- One of two short axles on which a robot's head nods, 15 degrees each way. Both sides use the same piece.
- Datum: head's centre plane, x outward along the axis.
- Fixed side: a spherical bearing with an 8 mm bore, its inner ring from x 26.5 to 34.5.
- Head side: an arm of 2.5 mm sheet, outer face at x 51.5, with a 12.2 mm hole and three M3 threads on an 11.5 mm radius.
- It must go in from outside, with the head already in place.
- On the right a gear with a 12.1 mm bore, x 35 to 49, is centred on it.
- On the left an angle sensor at x 26 reads a 4 x 4 mm magnet that turns with the head, across about 0.8 mm of air.
- An ear cover with a 4.5 mm hole is held on its outer end, at x 54.5.
- Load: 50 N across the bearing.
- 2,000 a year.

Everything here shares one axis, so the part is turned, with bearing seat and pilot in one chucking. Stainless 303 cuts well and needs no plating, which would change the fit.

The seat is 7.97 mm, a sliding fit in the ring. Its shoulder leaves 0.2 mm of float, so the two axles don't clamp the head sideways. A 12 mm pilot fills the arm's hole and centres the gear. The 30 x 3 mm flange stays outside the arm and takes three M3 screws, so the shaft can go in last.

With 50 N at 21 mm from the flange, the pilot sees 1,050 / 170 = 6 MPa. The neighbours set the sizes, not strength.

The inner end has a 4.1 mm bore for the magnet, which lies flush at x 26.8, 0.8 mm from the sensor. The outer end has an M4 thread, 11 mm deep, for the ear. The right-hand shaft simply leaves its magnet bore empty.

The model, in build123d:

```python
"""Stub shaft. It lies along z, outward, with its inner end at z = 0, which is x 26.8 from the head's centre plane. On the left its bore takes the magnet that the pitch sensor reads across 0.8 mm of air, so that no load on the head reaches the sensor. Its M4 thread takes the ear's screw."""

import math
from build123d import *

UP, DOWN, FORE, AFT, LEFT, RIGHT = (Vector(v) for v in [(0, 0, 1), (0, 0, -1), (0, -1, 0), (0, 1, 0), (-1, 0, 0), (1, 0, 0)])


def circle_of(radius, count, start=0):
    return [(radius * math.cos(a), radius * math.sin(a)) for a in (math.radians(start + 360 * k / count) for k in range(count))]


CLEAR = {2.5: 2.9, 2.9: 3.4, 3: 3.4, 3.5: 3.9, 4: 4.5, 5: 5.5, 6: 6.6, 8: 9}
PITCH = {2: 0.4, 2.5: 0.45, 3: 0.5, 4: 0.7, 5: 0.8, 6: 1, 8: 1.25}
PLAY = 0.03
END_PLAY = 0.2
PITCH_BEARING = (8, 10.2, 16, 5)
PITCH_BALL = (13, 8)
LEG_X = 28
ARM_X = 49
FRAME_T = 2.5
STUB_D = 12
STUB_FLANGE = (30, 3)
STUB_SCREWS = circle_of(11.5, 3, 90)
STUB_THREAD = 11
ARM_OUT = ARM_X + FRAME_T


def rod(d, start, way, length, draft=0):
    """A cylinder from start along way; with draft it widens by so many degrees a side."""
    plane = Plane(start, z_dir=way)
    if not draft:
        return Solid.make_cylinder(d / 2, length, plane)
    return Solid.make_cone(d / 2, d / 2 + length * math.tan(math.radians(draft)), length, plane)


def rounded(*points):
    """The face inside corners (x, y) or (x, y, radius)."""
    ends, edges = [], []
    for before, here, after in zip(points[-1:] + points, points, points[1:] + points[:1]):
        corner = Vector(here[:2])
        if len(here) < 3:
            ends.append((corner, corner))
            continue
        back, on = (Vector(before[:2]) - corner).normalized(), (Vector(after[:2]) - corner).normalized()
        half = math.radians(back.get_angle(on)) / 2
        reach = here[2] / math.tan(half)
        ends.append((corner + back * reach, corner + on * reach))
        edges.append(Edge.make_three_point_arc(ends[-1][0], corner + (back + on).normalized() * here[2] * (1 / math.sin(half) - 1), ends[-1][1]))
    edges += [Edge.make_line(a[1], b[0]) for a, b in zip(ends, ends[1:] + ends[:1]) if (a[1] - b[0]).length > 1e-6]
    face = Face(Wire(edges))
    return face if face.normal_at().Z > 0 else -face


def turned(*profile):
    """A solid of revolution about z from corners (radius, z) or (radius, z, fillet)."""
    return Solid.revolve(Plane.XZ * rounded(*profile), 360, Axis.Z)


def holes(d, points, way, depth):
    return [rod(d, point, way, depth) for point in points]


def tapped(d, start, way, depth):
    """A blind thread with its core hole three pitches deeper."""
    core, deep = round(d - PITCH[d], 1) / 2, depth + 3 * PITCH[d]
    return Plane(start, z_dir=way) * turned((0, 0), (d / 2, 0), (d / 2, depth), (core, depth), (core, deep), (0, deep + 0.6 * core))


def drilled(d, start, way, depth):
    """A blind hole, with the drill's point below its depth."""
    return Plane(start, z_dir=way) * turned((0, 0), (d / 2, 0), (d / 2, depth), (0, depth + 0.3 * d))


def lifted(points, z):
    return [Vector(x, y, z) for x, y in points]


EDGE = 0.5
BEARING_X = LEG_X + PITCH_BEARING[3] / 2  # the middle of a pitch bearing
STUB_L = ARM_OUT - BEARING_X + PITCH_BALL[1] / 2 - 0.3


def stub_outside():
    """Radius and height, from the end that slides into the bearing to the flange."""
    seat, step, pilot, rim = (PITCH_BEARING[0] - PLAY) / 2, PITCH_BALL[1] - 0.3 + END_PLAY, STUB_D / 2, STUB_FLANGE[0] / 2
    return [(seat - EDGE, 0), (seat, EDGE), (seat, step), (5, step), (5, step + 0.5), (pilot, step + 1.5), (pilot, STUB_L), (rim, STUB_L), (rim, STUB_L + STUB_FLANGE[1])]


MAGNET, MAGNET_SEAT = (4, 4), 4.1

length = STUB_L + STUB_FLANGE[1]
with BuildPart() as part:
    add(turned((0, 0), *stub_outside(), (0, length)))
    add([drilled(MAGNET_SEAT, (0, 0, 0), UP, MAGNET[1]), tapped(4, (0, 0, length), DOWN, STUB_THREAD)], mode=Mode.SUBTRACT)
    add(holes(CLEAR[3], lifted(STUB_SCREWS, STUB_L), UP, STUB_FLANGE[1]), mode=Mode.SUBTRACT)

result = part.part
```
